In a small toy this gear drives the wheel axle through a slipping clutch, so that a child can push or hold the toy without harm. It turns freely on the axle's 4 mm collar. Datum: the gear's spring side, x = 0, with the clutch towards +x.

- Driving pinion: nylon, 10 teeth, module 0.5, pressure angle 20 degrees, shifted out by 0.2 module, centre 12.5 mm away, from x = -0.7 to 7.3. Ratio 4:1.
- Clutch hub: nylon disc, 10 mm across, face at x = 2. Six radial ridges with 45 degree flanks, 0.6 mm high, reach from radius 2.8 to 4.8 towards the gear.
- Coil spring: 6.2 mm inside, pressing on x = 0 with 3.8 N.
- A fixed stop on the axle at x = -3.6.
- Case wall at radius 10.75.
- 139 rpm; slips at about 35 mN m.
- 60,000 needed a year, running in grease.

With 4:1 on a 10-tooth pinion the gear has 40 teeth and is 20.8 mm across, which clears the case. Hub and pinion are nylon, so I choose acetal: unlike plastics slide better, and it moulds teeth this small cleanly.

At slip the tooth force is 35 mN m / 10 mm = 3.5 N. On a 2 mm face that gives about 10 MPa at the root (3.5 / (2 x 0.5 x 0.35)), little for acetal.

Six vee notches in the clutch face match the ridges and are 0.03 mm deeper. When the clutch slips, the gear rides back 0.6 mm and still meshes, as the pinion starts at -0.7.

A hub, 6 mm across and 2.5 mm long, centres the spring. Fully back, it ends 0.5 mm short of the stop. It also lengthens the 4.1 mm bore to 4.5 mm, which steadies the gear against the spring's push.

CAD program (CadQuery, mm):

```python
"""Output gear. Its z is the brief's x: the spring side lies on z = 0, and the clutch is towards +z."""

import math
import cadquery as cq

MODULE = 0.5
PRESSURE_ANGLE = 20
SHIFT = 0.2
TOOTH_PLAY = 0.06
OUTPUT_Z = 40
AXLE_COLLAR_D = 4
STEEL_PLAY = 0.1
GEAR_W = 2
CLUTCH_D = 10
CLUTCH_RIDGES = 6
RIDGE_HIGH = 0.6
RIDGE_FROM = 2.8
SPRING_HUB = 2.5
SPRING_HUB_D = 6


def polar(radius, angle):
    return radius * math.cos(math.radians(angle)), radius * math.sin(math.radians(angle))


def tip_radius(teeth, module=MODULE):
    return module * (teeth / 2 + (0.9 + SHIFT if teeth < 17 else 1 - SHIFT))


def spur(teeth, module=MODULE):
    """Involute outline; pinions are shifted out and wheels in."""
    shift, angle = SHIFT if teeth < 17 else -SHIFT, math.radians(PRESSURE_ANGLE)
    pitch = module * teeth / 2
    base, root, tip = pitch * math.cos(angle), pitch - module * (1.25 - shift), tip_radius(teeth, module)
    thick = module * (math.pi / 2 + 2 * shift * math.tan(angle)) - TOOTH_PLAY

    def half(radius):
        roll = math.acos(base / max(radius, base))
        return math.degrees(thick / (2 * pitch) + math.tan(angle) - angle - math.tan(roll) + roll)

    start, step = max(base, root), 360 / teeth
    flank = [start, (start + tip) / 2, tip]
    outline = cq.Workplane("XY").moveTo(*polar(start, -half(start)))
    for k in range(teeth):
        at = 360 * k / teeth
        rise, fall = [polar(r, at - half(r)) for r in flank], [polar(r, at + half(r)) for r in flank[::-1]]
        outline = outline.threePointArc(*rise[1:]).lineTo(*fall[0]).threePointArc(*fall[1:])
        if root < base:
            outline = outline.lineTo(*polar(root, at + half(root)))
        outline = outline.lineTo(*polar(root, at + step - half(root)))
        if root < base:
            outline = outline.lineTo(*polar(base, at + step - half(base)))
    return outline.close()


def clutch_ridges(z, grow=0.0):
    """Vee ridges that stand on the face at z and point to -z."""
    high = RIDGE_HIGH + grow
    ridge = (
        cq.Workplane("YZ", origin=(RIDGE_FROM - 4 * grow, 0, 0))
        .polyline([(-high, z), (high, z), (0, z - high)])
        .close()
        .extrude(CLUTCH_D / 2 - RIDGE_FROM - 0.2 + 8 * grow)
    )
    return [ridge.rotate((0, 0, 0), (0, 0, 1), 360 * k / CLUTCH_RIDGES) for k in range(CLUTCH_RIDGES)]


def bore(d, z0, z1, lead=0.3):
    """A bore with a lead-in at both ends."""
    return (
        cq.Workplane("XZ")
        .polyline([(0, z0), (d / 2 + lead, z0), (d / 2, z0 + lead), (d / 2, z1 - lead), (d / 2 + lead, z1), (0, z1)])
        .close()
        .revolve(360, (0, 0), (0, 1))
    )


gear = spur(OUTPUT_Z).extrude(GEAR_W)
gear = gear.union(cq.Workplane("XY").circle(SPRING_HUB_D / 2).extrude(-SPRING_HUB))
for ridge in clutch_ridges(GEAR_W, 0.03):
    gear = gear.cut(ridge)
gear = gear.cut(bore(AXLE_COLLAR_D + STEEL_PLAY, -SPRING_HUB, GEAR_W, 0.2))

result = gear
```
